At the top of an aquarium airlift, this piece turns rising water sideways into a carbon cartridge and brings air in. Datum: the lift tube's axis, z = 0 at its upper end, x toward the outlet.

- Lift tube: 25.4 mm outside, pushed in from below.
- Air tube: 4.8 mm outside, on the axis, upper end at z 30.5.
- Cartridge plug: a taper of 2° a side along x, 24.06 x 18.06 mm where it meets the outlet's rim at x 32, z 20.5, and reaching 10 mm inside. Corner radii are 4.5 mm above and 1.8 mm below. The rim leans 14°, top forward.
- Airline: 4 mm bore, 6 mm outside, pushed on from above.

All joints are made by hand with about 30 N, come apart again and must tolerate tubes 0.2 mm off size. Users like to see the bubbles. Fresh water; 120,000 a year.

Clear polystyrene, injection moulded, shows the bubbles, and the draft of its sockets can do the holding.

The lift tube's socket is 30 mm deep and tapers 0.6 degrees a side. The tube wedges 10 mm short of the shoulder, so a 0.2 mm size error only moves the seat. The air tube enters a boss hanging from the roof: a close guide 10 mm long, then a 1.5 degree taper with 4 mm to spare, which absorbs 0.2 mm under size. A tube 0.2 mm over size can't pass the guide, which narrows to 4.85 mm: it wedges in the guide's own draft, 7 to 8 mm lower, with about 4 mm of its end inside. That misses the need. The guide must be 6 mm long and the taper 10 mm (AIR_GUIDE_L = 6): the guide then narrows only to 5.05 mm, and a 5.0 mm tube wedges in the taper, about 4 mm lower than a 4.8 mm one, with 8 mm inside.

The nipple above is 4.8 mm across at mid-length and 14 mm long, with a 2.4 mm bore. It stretches the airline by a fifth, and the air tube isn't pulled when the airline is.

A side core forms the mouth, 24 x 18 mm at the rim, with the plug's taper and unequal corners. Walls are mostly about 1.5 mm. The roof rises 27 degrees from the back toward the mouth.

CAD program (FreeCAD, mm):

```python
"""Spout. Its origin is at the shoulder of the lift tube's socket, 10 mm above the tube's upper end."""

import FreeCAD as App
import Part
from FreeCAD import Vector
from math import cos, radians, sin, tan

DRAFT, SEAT_DRAFT, CORE_DRAFT = 1, 0.6, 0.5  # degrees: walls; seats and ducts; ribs and pins
ROOT_R = 0.4  # the edge at the top of the boss
PLAY = 0.2
WEDGE, TUBE_WEDGE = 0.03, 0.045  # the squeeze a side that a hand's push gives in a small taper, and in the lift tube's
EDGE_R = 1
LEAD = 0.6
TUBE_D = 25.4
SOCKET_D, SOCKET_L = 29, 30
SPOUT_WALL = 1.5
TUBE_SPARE = 10  # the lift tube wedges in the socket's taper short of the shoulder, however its size falls
MOUTH_W = 27
MOUTH_H = 21
MOUTH_REACH = 32
BACK_H, ROOF_ANGLE, SLANT = 11, 27, 14
THROAT_X = 4.5  # where the mouth opens from the head room
DOME_D, BOSS_D, BOSS_H = 14, 8, 5
NIPPLE_L, NIPPLE_LEAD, NIPPLE_BORE = 14, 2.5, 2.4  # the nipple has the air tube's diameter, for standard 4/6 mm airline
AIR_SEAT_L, AIR_GUIDE_L = 16, 10  # the air tube's socket under the nipple: a close guide, then a taper
AIR_D = 4.8
AIR_TAPER = 1.5
AIR_SPARE = 4
PLUG_TAPER, PLUG_R = 2, 1.8  # degrees, and the lower corners' radius
KEY_R = 4.5  # the upper corners' radius: upside down, the plug won't enter the mouth
NIPPLE_Z = MOUTH_H + BOSS_H
AIR_SEAT_Z = NIPPLE_Z - SPOUT_WALL - AIR_SEAT_L
ROOM_R = MOUTH_W / 2 - SPOUT_WALL
ROOF = App.Placement(Vector(-MOUTH_W / 2, 0, BACK_H), App.Rotation(Vector(0, 1, 0), -ROOF_ANGLE))


def lean(length, angle=SEAT_DRAFT):
    """What a drafted wall gains over a length."""
    return length * tan(radians(angle))


def under(plane, offset=0):
    """A block that fills the space behind a plane."""
    block = Part.makeBox(200, 200, 200, Vector(-100, -100, offset - 200))
    block.Placement = plane
    return block


def turned(*points):
    """A profile of (radius, z) points, revolved about the z axis."""
    profile = Part.makePolygon([Vector(r, 0, z) for r, z in points + points[:1]])
    return Part.Face(profile).revolve(Vector(0, 0, 0), Vector(0, 0, 1), 360)


def spout_bore():
    """The lift tube's taper socket, head room and dome, and the air tube's socket in a boss under the nipple."""
    socket_r, ceiling = TUBE_D / 2 - TUBE_WEDGE - lean(TUBE_SPARE), MOUTH_H - SPOUT_WALL
    seat_r, seat_top, top = AIR_D / 2 - WEDGE - lean(AIR_SPARE, AIR_TAPER), AIR_SEAT_Z + AIR_SEAT_L, NIPPLE_Z + NIPPLE_L
    guide_r = seat_r + lean(AIR_SEAT_L - AIR_GUIDE_L, AIR_TAPER)
    mouth_r = guide_r + lean(AIR_GUIDE_L - LEAD, CORE_DRAFT)
    dome_r = DOME_D / 2 - SPOUT_WALL
    room = turned((0, -SOCKET_L), (socket_r + lean(SOCKET_L), -SOCKET_L), (socket_r, 0),
                  (ROOM_R, 0), (ROOM_R - lean(ceiling, DRAFT), ceiling), (0, ceiling))
    dome = turned((0, 0), (dome_r + lean(ceiling, DRAFT), 0), (dome_r, ceiling), (0, ceiling))
    boss = turned((0, AIR_SEAT_Z), (BOSS_D / 2 - lean(ceiling - AIR_SEAT_Z, DRAFT), AIR_SEAT_Z),
                  (BOSS_D / 2, ceiling), (0, ceiling))
    air = turned((0, AIR_SEAT_Z), (mouth_r + LEAD / 2, AIR_SEAT_Z), (mouth_r, AIR_SEAT_Z + LEAD), (guide_r, AIR_SEAT_Z + AIR_GUIDE_L),
                 (seat_r, seat_top), (NIPPLE_BORE / 2 + lean(top - seat_top), seat_top), (NIPPLE_BORE / 2, top), (0, top))
    return room.common(under(ROOF, -SPOUT_WALL)).fuse(dome).cut(boss).fuse(air)


def mouth_section(x):
    """The mouth's outline at x, with its rounded corners."""
    grow = lean(x - MOUTH_REACH, PLUG_TAPER)
    half_w, half_h = MOUTH_W / 2 + grow - SPOUT_WALL, MOUTH_H / 2 + grow - SPOUT_WALL
    corners = []
    for side, level, radius, start in ((1, -1, PLUG_R + grow, -90), (1, 1, KEY_R + grow, 0),
                                       (-1, 1, KEY_R + grow, 90), (-1, -1, PLUG_R + grow, 180)):
        center = Vector(x, side * (half_w - radius), MOUTH_H / 2 + level * (half_h - radius))
        corners.append([center + Vector(0, radius * cos(radians(a)), radius * sin(radians(a)))
                        for a in (start, start + 45, start + 90)])
    edges = []
    for corner, following in zip(corners, corners[1:] + corners[:1]):
        edges.append(Part.Arc(*corner).toShape())
        edges.append(Part.LineSegment(corner[2], following[0]).toShape())
    return Part.Wire(edges)


def spout_mouth():
    """The self-holding, keyed taper that takes the cartridge's plug, from the throat out past the rim."""
    taper = Part.makeLoft([mouth_section(THROAT_X), mouth_section(THROAT_X + MOUTH_REACH)], True, True)
    return taper.common(under(ROOF, -SPOUT_WALL))


rim = App.Placement(Vector(MOUTH_REACH, 0, MOUTH_H / 2), App.Rotation(Vector(0, 1, 0), 90 + SLANT))
foot_y, top_y = MOUTH_W / 2, MOUTH_W / 2 - lean(MOUTH_H, CORE_DRAFT)
spout = Part.Face(Part.makePolygon([
    Vector(0, -foot_y, 0), Vector(0, foot_y, 0), Vector(0, top_y, MOUTH_H), Vector(0, -top_y, MOUTH_H), Vector(0, -foot_y, 0),
])).extrude(Vector(2 * MOUTH_REACH, 0, 0))
upper_edges = [e for e in spout.Edges if e.BoundBox.ZMin > MOUTH_H - 0.01 and e.BoundBox.XLength > 1]
spout = spout.makeFillet(KEY_R, upper_edges).common(under(rim))
head = turned((0, -SOCKET_L), (SOCKET_D / 2 - lean(SOCKET_L), -SOCKET_L), (SOCKET_D / 2, 0),
              (SOCKET_D / 2 - lean(MOUTH_H, DRAFT), MOUTH_H), (0, MOUTH_H))
spout = spout.fuse(head).common(under(ROOF))

# Dome, boss and airline nipple
slope, top = lean(NIPPLE_L - NIPPLE_LEAD, CORE_DRAFT) / 2, NIPPLE_Z + NIPPLE_L
nipple = turned(
    (0, BACK_H), (DOME_D / 2 + lean(MOUTH_H - BACK_H, DRAFT), BACK_H), (DOME_D / 2, MOUTH_H),
    (BOSS_D / 2 + lean(BOSS_H, 2 * DRAFT), MOUTH_H), (BOSS_D / 2, NIPPLE_Z), (AIR_D / 2 + slope, NIPPLE_Z),
    (AIR_D / 2 - slope, top - NIPPLE_LEAD), (AIR_D / 2 - 2 * PLAY, top), (0, top),
)
for (r, z), radius in (((DOME_D / 2, MOUTH_H), SPOUT_WALL), ((BOSS_D / 2, MOUTH_H), EDGE_R),
                       ((BOSS_D / 2, NIPPLE_Z), ROOT_R), ((AIR_D / 2, NIPPLE_Z), EDGE_R)):
    circles = [e for e in nipple.Edges if isinstance(e.Curve, Part.Circle)]
    edge = min(circles, key=lambda e: abs(e.Curve.Radius - r) + abs(e.Curve.Center.z - z))
    nipple = nipple.makeFillet(radius, [edge])

result = spout.fuse(nipple).cut(spout_bore()).cut(spout_mouth()).removeSplitter()
Part.show(result)
```
